- Holds reducer and output bearings in the end of a robot's upper-arm tube.
- Datum: the end face toward the elbow, z = 0, z inward.
- Bearings 37 x 7 at z = 0 to 7 (outer ring slides) and 12 to 19 (ring pressed).
- Reducer: cup 35.3 across from z = 21; its fixed ring, 50 x 6, seats at z = 39.5 with six M3 on a 44 circle, at 30°, 90° and so on. A cap's pilot follows it.
- Tube: bore 70, with a land of bore 68 at z = 12. M3 screws at z = 6, at 45, 135, 225 and 315°, and a locating screw at 70°.
- Sensor, 4 across, at radius 31, 180°, facing the elbow.
- Stop: a 4 mm pin circles at radius 24, reaching 3 deep. It pushes a loose dog, 4.8 wide and 7.7 high, whose middle must move ±22.5° about 0°. The elbow's flange turns 1 mm off the end face and keeps the dog in.
- The sensor's lead passes alongside inside the tube.
- Loads: 8 N m bending, 10 N m torque. Four a year.

Everything here must share one axis, so I turn it from 7075-T6, from both ends, and then drill and mill the rest.

Only a band 12 long fits the tube, at 69.94, and its shoulder stops on the tube's land. Behind it the outside drops to 56, which leaves 6 mm to the tube's land for the sensor's lead, and a 3 mm wall round the reducer's ring. A web of bore 34 between the bearings gives each outer ring its shoulder.

The pin runs in a ring groove 5.4 wide and 3.5 deep. Under it, a pocket 5 wide and another 3.5 deep guides the dog, its middle line reaching 30.3° each way. The groove is 0.2 wider than the pocket on each side, so only the pocket guides the dog. Between groove and bearing 2.8 mm of wall remain.

At the tube, 10 N m on a 35 mm radius is 286 N, or 57 MPa on the locating screw's M3 thread, which can take it alone.

CAD program (FreeCAD, mm):

```python
"""Twist housing. z = 0 is the seat of the reducer's fixed ring; the brief's datum, the end face toward the elbow, lies at z = -39.5."""

import math

import FreeCAD as App
import Part
from FreeCAD import Vector

PITCH = {1.6: 0.35, 2: 0.4, 2.5: 0.45, 3: 0.5, 4: 0.7, 5: 0.8, 6: 1, 8: 1.25, 12: 1.75}
LEAD = 0.4  # lead-in chamfer
GLUE = 0.1  # play of a bonded seat
TIGHT = 0.01
UPPER_TUBE = (74, 70)
TUBE_SCREWS = (45, 135, 225, 315)
TUBE_PLAY = 0.06
CLOCK_AT = 110
GEAR_OD, GEAR_W, GEAR_PCD, GEAR_M, GEAR_SCREWS, GEAR_CUP = 50, 6, 44, 3, 6, 18.5
CUP_ROOM = 38
BEARING_D, BEARING_OD, BEARING_W = 25, 37, 7
BEARING_SPAN = 5
WASHER_T = 2
SENSOR_D = 4
SENSOR_IN = 4
BAND_L = 12
STOP_PIN = (4, 10, 4)
STOP_R, STOP_WIDTH, STOP_DOG_AT, STOP_ARC, STOP_SWING = 24, 5, 0, 8, 184
DOG_SINK, DOG_PLAY, RING_EASE = 3.5, 0.1, 0.2  # the ring groove is so much wider than the pocket on each side
THREAD_DEPTH = 8.5
Z = Vector(0, 0, 1)


def ring(pcd, angles):
    return [Vector(pcd / 2 * math.cos(math.radians(a)), pcd / 2 * math.sin(math.radians(a)), 0) for a in angles]


def tap(shape, m, spot, direction, depth):
    """A blind thread from spot, and its core hole two pitches further."""
    shape = shape.cut(Part.makeCylinder(m / 2, depth, spot, direction))
    return shape.cut(Part.makeCylinder((m - PITCH[m]) / 2, 2 * PITCH[m], spot + direction * depth, direction))


def turned(*corners):
    """Revolves corners (diameter, z) about Z; a third size chamfers that corner."""
    points, outline = [Vector(c[0] / 2, 0, c[1]) for c in corners], []
    for k, (c, p) in enumerate(zip(corners, points)):
        if len(c) > 2:
            for q in (points[k - 1], points[(k + 1) % len(points)]):
                outline.append(p + (q - p).normalize() * c[2])
        else:
            outline.append(p)
    section = Part.Face(Part.makePolygon(outline + outline[:1]))
    return section.revolve(Vector(0, 0, 0), Z, 360)


def arc_slot(r, start, end, width, z):
    """A slot with round ends along an arc about the Z axis."""
    def on(q, angle, ahead=0):
        return App.Rotation(Z, angle).multVec(Vector(q, ahead, z))

    half, middle = width / 2, (start + end) / 2
    points = [
        on(r + half, start), on(r + half, middle), on(r + half, end), on(r, end, half),
        on(r - half, end), on(r - half, middle), on(r - half, start), on(r, start, -half),
    ]
    return Part.Face(Part.Wire([Part.Arc(*(points * 2)[k:k + 3]).toShape() for k in range(0, 8, 2)]))


def dog_travel():
    """How far the dog slides to each side of its middle."""
    touch = 2 * math.degrees(math.asin((STOP_PIN[0] + STOP_WIDTH - 2 * DOG_PLAY) / 4 / STOP_R))
    return STOP_SWING - 180 + STOP_ARC + touch


def dog_pocket():
    """The middle line of the dog's pocket: radius, first and last angle."""
    half = dog_travel() + STOP_ARC - math.degrees(DOG_PLAY / STOP_R)
    return STOP_R, STOP_DOG_AT - half, STOP_DOG_AT + half


def land_d():
    """A housing's shoulder that touches the outer ring only."""
    return round(BEARING_OD - (BEARING_OD - BEARING_D) / 4, 1)


def nose_z():
    """The outer face of the output bearings, below the circular spline's seat."""
    return -GEAR_CUP - WASHER_T - 2 * BEARING_W - BEARING_SPAN


def roll_bores(top):
    """The inside of a housing from its input end down to the nose."""
    nose, mouth, inner = nose_z(), -GEAR_CUP - WASHER_T, BEARING_OD - TIGHT
    floor = mouth - BEARING_W
    return [
        (GEAR_OD, top, LEAD),
        (GEAR_OD, 0),
        (CUP_ROOM, 0),
        (CUP_ROOM, mouth),
        (inner, mouth - (CUP_ROOM - inner) / 2),
        (inner, floor),
        (land_d(), floor),
        (land_d(), nose + BEARING_W),
        (BEARING_OD, nose + BEARING_W),
        (BEARING_OD, nose, LEAD),
    ]


def turn_stop_grooves(shape):
    nose = nose_z()
    wide, floor = STOP_WIDTH + 2 * RING_EASE, nose + STOP_PIN[2] - 0.5
    near, far = 2 * STOP_R - wide, 2 * STOP_R + wide
    shape = shape.cut(turned((near, nose), (far, nose), (far, floor), (near, floor)))
    return shape.cut(arc_slot(*dog_pocket(), STOP_WIDTH, floor).extrude(Z * DOG_SINK))


TWIST_CLOCK = 180 - CLOCK_AT
bore = UPPER_TUBE[1]
clock = TWIST_CLOCK

nose, top = nose_z(), GEAR_W + 2
housing = turned(
    *roll_bores(top),
    (bore - TUBE_PLAY, nose, LEAD),
    (bore - TUBE_PLAY, nose + BAND_L, LEAD),
    (GEAR_OD + 6, nose + BAND_L),
    (GEAR_OD + 6, top, LEAD),
)
for spot in ring(GEAR_PCD, range(30, 390, 360 // GEAR_SCREWS)):
    housing = tap(housing, GEAR_M, spot, Vector(0, 0, -1), THREAD_DEPTH)
for out in ring(2, (*TUBE_SCREWS, clock)):
    housing = tap(housing, 3, out * (bore / 2) + Z * (nose + BAND_L / 2), out * -1, 6.5)
housing = housing.cut(Part.makeCylinder((SENSOR_D + GLUE) / 2, BAND_L, Vector(SENSOR_IN - bore / 2, 0, nose)))
housing = turn_stop_grooves(housing)

result = housing
Part.show(result)
```
